- Purpose: holds the wound stator and both shaft bearings of a drone's outrunner motor on its mount.
- Datum: the mount deck's upper face, on the motor axis. The deck is 3 mm thick, with a 34.2 mm bore and four 4.5 mm holes on a 43 mm circle.
- Stator: bore 34 mm, from 7 to 27 mm above the datum, bonded on. Its coils hang 3.5 mm below it, from 29.5 mm radius outward.
- Bearings: two 6000 (26 x 8 mm), at -3 to 5 mm and 20 to 28 mm. The lower outer ring is bonded and takes the thrust. The upper one slides on a wave spring 1 mm high beneath it.
- Loads: 5.7 N m peak torque, 135 N upward thrust.
- Outdoors, in spray and dust; it also carries heat from the windings.
- 6,000 needed a year.

Stator and bearings must share one axis or the air gap runs uneven, so one turned piece carries all three seats. Aluminium 6061-T6 conducts the windings' heat down to the mount.

A 34 mm spigot centres it in the deck. The 52 mm flange above is 7 mm thick: it lifts the stator to its height, gives the M4 screws a full 7 mm of thread, and stays inside the coils at 29.5 mm radius. At 5.7 N m each screw sees 5.7 / (4 x 0.0215) = 66 N, which clamping friction carries easily.

The bearing seats are 26.02 mm, a sliding fit that also leaves room for the bond. Between them the bore narrows to 23 mm. The lower ring pushes its thrust up against that shoulder. The upper seat is 1 mm deeper than its bearing, for the spring. The stator's seat is 33.94 mm, to leave a film of adhesive. Seats are masked when the rest is anodised.

The model, in FreeCAD:

```python
"""Stator carrier. The mount deck's upper face, the brief's datum, is at z = 18 (POT_UP); z runs up along the motor axis."""

import math
import FreeCAD as App
import Part
from FreeCAD import Vector

POT_UP = 18
CARRIER_PCD = 43
STATOR_BORE = 34
STATOR_Z = 25
BEARING_W = 8
BEARING_Z = (15, 38)
BEARING_SEAT = 26.02
PRELOAD_GAP = 1  # the lower outer ring is bonded and takes the thrust; the upper slides on a wave spring of this height
CARRIER_TOP, CARRIER_BORE, CARRIER_FLANGE = BEARING_Z[1] + BEARING_W, 23, 52


def polar(radius, degrees):
    return radius * math.cos(math.radians(degrees)), radius * math.sin(math.radians(degrees))


def half_section(points):
    """Radius and height, to revolve about z."""
    return Part.Face(Part.makePolygon([Vector(r, 0, z) for r, z in [*points, points[0]]]))


def carrier_screws():
    return [polar(CARRIER_PCD / 2, a) for a in (45, 135, 225, 315)]


seat, post, waist, flange = BEARING_SEAT / 2, STATOR_BORE / 2, CARRIER_BORE / 2, CARRIER_FLANGE / 2
foot, low, high = BEARING_Z[0], BEARING_Z[0] + BEARING_W, BEARING_Z[1] - PRELOAD_GAP
carrier = half_section([(seat + 0.3, foot), (post - 0.4, foot), (post, foot + 0.4), (post, POT_UP), (flange, POT_UP), (flange, STATOR_Z), (post - 0.03, STATOR_Z),
                        (post - 0.03, CARRIER_TOP - 0.5), (post - 0.53, CARRIER_TOP), (seat + 0.3, CARRIER_TOP), (seat, CARRIER_TOP - 0.3), (seat, high), (waist, high), (waist, low), (seat, low), (seat, foot + 0.3)])
carrier = carrier.revolve(Vector(0, 0, 0), Vector(0, 0, 1), 360)
for x, y in carrier_screws():
    carrier = carrier.cut(Part.makeCylinder(2, STATOR_Z - POT_UP + 2, Vector(x, y, POT_UP - 1)))  # M4

result = carrier
Part.show(result)
```
